Please design the lower half of the satellite receiver's head on a robotic mower. It holds the antenna and closes the top of the pedestal. Origin: antenna axis, on top of the pedestal's flange; y runs rearward.

Below: the flange is 130 x 199 mm, 2.8 mm thick, centred at y = -6.5. Four 2.9 mm thread-forming screws come up through it at (±48, -77) and (±50, +75).

Above, at z = 21.2: the antenna, 72 mm across, with M3 threads at x = ±22 and a cable down its middle through a 10 mm hole. Around it stands a cap with a foot of 117 x 173 mm and 24 mm corners, centred at y = -0.5, held by four 4.2 mm screws from below at (±36, ±50). Its gate stub is on the rear edge.

The open lid of the module behind comes to rest against this part. Someone will lift the mower by the head: 226 N. Sun, rain and hose. 3,000 a year.

The head lives in the sun and must not shield the antenna, so it is ASA, moulded with a 2.2 mm wall.

The body is a shell with a recess for the cap. The recess's floor carries the antenna and cap on one level, with the holes for their screws and the cable. Its walls hide the cap's foot and keep jets off the joint. A notch in the rear wall clears the cap's gate.

Four bosses reach down from the floor to the flange. A lift by the head pulls each with 226/4 = 57 N. The outer wall runs 3.8 mm below the flange's top, past its edge, so water drips off outside.

In plan it is 136 x 205 mm, which leaves about 1 mm round the flange inside the wall, and 1.8 mm more where the side panels are cored. The rear edge stands 38 mm above the flange and takes the lid; the top falls toward the front. Raised panels, 1.8 mm proud, lie on both sides. Solid panels would make the wall there 2.2 + 1.8 = 4.0 mm thick: it would show sink marks and take about (4.0/2.2)² = 3.3 times as long to cool. So the panels are cored 1.8 mm deep from behind, open at the bottom, which keeps the wall at 2.2 mm. The core stays 2.2 mm inside each panel's front, rear and top edges: cut to the panel's own outline, it would leave only 2.2 - 1.8 = 0.4 mm to join panel and wall. The gate is on the lower rear edge.

The part in CadQuery (millimetres):

```python
"""Receiver base.

The origin here lies on the ground under the mower's rear axle; the brief's origin is at (0, -198, 316.8).
"""

import math
import cadquery as cq


def both(*half):
    """A symmetric outline from the corners (x, y, radius) of its +x half."""
    return (*half, *((-x, y, r) for x, y, r in half[::-1] if x))


def pairs(*spots):
    return [(side * x, *rest) for x, *rest in spots for side in (1, -1)]


def box_of(half_x, y0, y1, radius=0):
    return both((half_x, y0, radius), (half_x, y1, radius))


def tan(degrees):
    return math.tan(math.radians(degrees))


SKIN = 2.8
THIN = 2.2
THIN_COVE = THIN / 2
TIGHT_COVE = 1
DRAFT_DEG = 1
DRAFT, PIN_DRAFT = tan(DRAFT_DEG), tan(0.6)
GATE_PLAY = 0.5  # what a piece is relieved by, where it faces the stub of another's gate
PILOT = {2.9: 2.3, 4.2: 3.35}  # holes for thread-forming screws
CLEAR = {2.9: 3.3, 3: 3.4, 4: 4.5, 4.2: 4.6, 5: 5.5}
GROMMET_HOLE = 10
HEAD_Z = 314
HEAD_SCREWS = pairs((48, -275), (50, -123))
HEAD_PLAN, HEAD_FLOOR = box_of(68, -307, -102, 24), 338
HEAD_SIDE = ((-330, 300, 0), (-90, 300, 0), (-90, 355, 0), (-215, 355, 900), (-330, 338, 0))
CAP_PLAN = box_of(58.5, -285, -112, 24)
CAP_SCREWS, RECEIVER_Y = pairs((36, -148), (36, -248)), -198
CAP_FOOT = 0.7  # the chamfer that clears the cove of the base's recess


def outline(plane, corners, inset=0):
    """Draws an outline with rounded corners (x, y, radius) on a workplane; a convex one can be moved in by inset."""
    spots = [cq.Vector(x, y) for x, y, _ in corners]
    bends = []
    for k, here in enumerate(spots):
        back = (spots[k - 1] - here).normalized()
        ahead = (spots[(k + 1) % len(spots)] - here).normalized()
        inward, half = (back + ahead).normalized(), back.getAngle(ahead) / 2
        here = here + inward * (inset / math.sin(half))
        if corners[k][2]:
            radius = corners[k][2] - inset
            reach = radius / math.tan(half)
            middle = here + inward * (radius / math.sin(half) - radius)
            bends.append((here + back * reach, middle, here + ahead * reach))
        else:
            bends.append((here,))
    plane = plane.moveTo(bends[0][-1].x, bends[0][-1].y)
    for start, *arc in bends[1:] + bends[:1]:
        plane = plane.lineTo(start.x, start.y)
        if arc:
            plane = plane.threePointArc(*arc)
    return plane.close()


def drafted(corners, z0, z1, inset=0, slope=DRAFT):
    """An extrusion that has its size at z0 and narrows toward z1."""
    levels = ((z0, inset), (z1, inset + slope * abs(z1 - z0)))
    rings = [outline(cq.Workplane("XY", origin=(0, 0, z)), corners, by).val() for z, by in levels]
    return cq.Workplane(obj=cq.Solid.makeLoft(rings, True))


def boss(x, y, root, tip, screw=2.9, cove=TIGHT_COVE):
    """A boss for a thread-forming screw, cored to its root, which is 1 deep in a floor."""
    floor = root + math.copysign(1, tip - root)
    r = screw + 0.3
    wide = r + PIN_DRAFT * abs(tip - floor)
    half_section = (
        (PILOT[screw] / 2 - PIN_DRAFT * abs(tip - root), root, 0),
        (wide + cove + 0.1, root, 0),
        (wide + cove + 0.1, floor, 0),
        (wide, floor, cove),
        (r, tip, 0),
        (PILOT[screw] / 2, tip, 0),
    )
    return outline(cq.Workplane("XZ", origin=(x, y, 0)), half_section).revolve(360, (0, 0, 0), (0, 1, 0))


def upper_edge(edge):
    """Whether an edge lies between the upright walls and the top, not across the top."""
    bounds = edge.BoundingBox()
    across = bounds.ylen < 1 and -285 < edge.Center().y < -115
    return bounds.zmin > HEAD_FLOOR and not across


def head_body(inset=0):
    roof = outline(cq.Workplane("YZ"), HEAD_SIDE, inset).extrude(300, both=True)
    body = drafted(HEAD_PLAN, HEAD_Z - 1 - inset, 365, inset).intersect(roof)
    if not inset:
        body = body.edges().filter(upper_edge).fillet(2.5)
    return body.cut(drafted(CAP_PLAN, 365, HEAD_FLOOR - inset, -inset - 0.8))


def make_receiver_base():
    panel = ((-259, HEAD_Z - 4, 0), (-139, HEAD_Z - 4, 0), (-140, 338, 3), (-198, 342, 400), (-258, 333, 3))

    base = head_body()
    base = base.edges().filter(
        lambda e: e.BoundingBox().zmin > HEAD_FLOOR - 0.1 and e.BoundingBox().zmax < HEAD_FLOOR + 0.1
    ).fillet(THIN_COVE)

    # clears the cap's gate
    gate = box_of(5, CAP_PLAN[1][1] - 2, CAP_PLAN[1][1] + GATE_PLAY + 0.55)
    base = base.cut(drafted(gate, 360, HEAD_FLOOR + CAP_FOOT, slope=PIN_DRAFT))

    # side panels
    ring = drafted(HEAD_PLAN, HEAD_Z - 1, 345, -1.8).cut(drafted(HEAD_PLAN, HEAD_Z - 2, 346, 1))
    base = base.union(outline(cq.Workplane("YZ"), panel).extrude(72, both=True).intersect(ring))

    # the room inside, around the bosses
    room = head_body(THIN).edges().filter(upper_edge).fillet(THIN_COVE)
    for x, y in HEAD_SCREWS:
        room = room.cut(boss(x, y, HEAD_FLOOR - THIN + 1, HEAD_Z + SKIN))
    base = base.cut(room)

    # hollows the side panels from behind, open at the bottom, to keep the wall even
    core = (
        outline(cq.Workplane("YZ", origin=(64, 0, 0)), panel, THIN)
        .extrude(8)
        .intersect(drafted(HEAD_PLAN, HEAD_Z - 2, 346, THIN - 1.8))
    )
    base = base.cut(core).cut(core.mirror("YZ"))

    holes = (
        (CAP_SCREWS, CLEAR[4.2]),
        ([(-22, RECEIVER_Y), (22, RECEIVER_Y)], CLEAR[3]),
        ([(0, RECEIVER_Y)], GROMMET_HOLE),
    )
    for spots, d in holes:
        base = base.cut(cq.Workplane("XY", origin=(0, 0, HEAD_FLOOR - 3)).pushPoints(spots).circle(d / 2).extrude(4))
    return base


result = make_receiver_base()
```
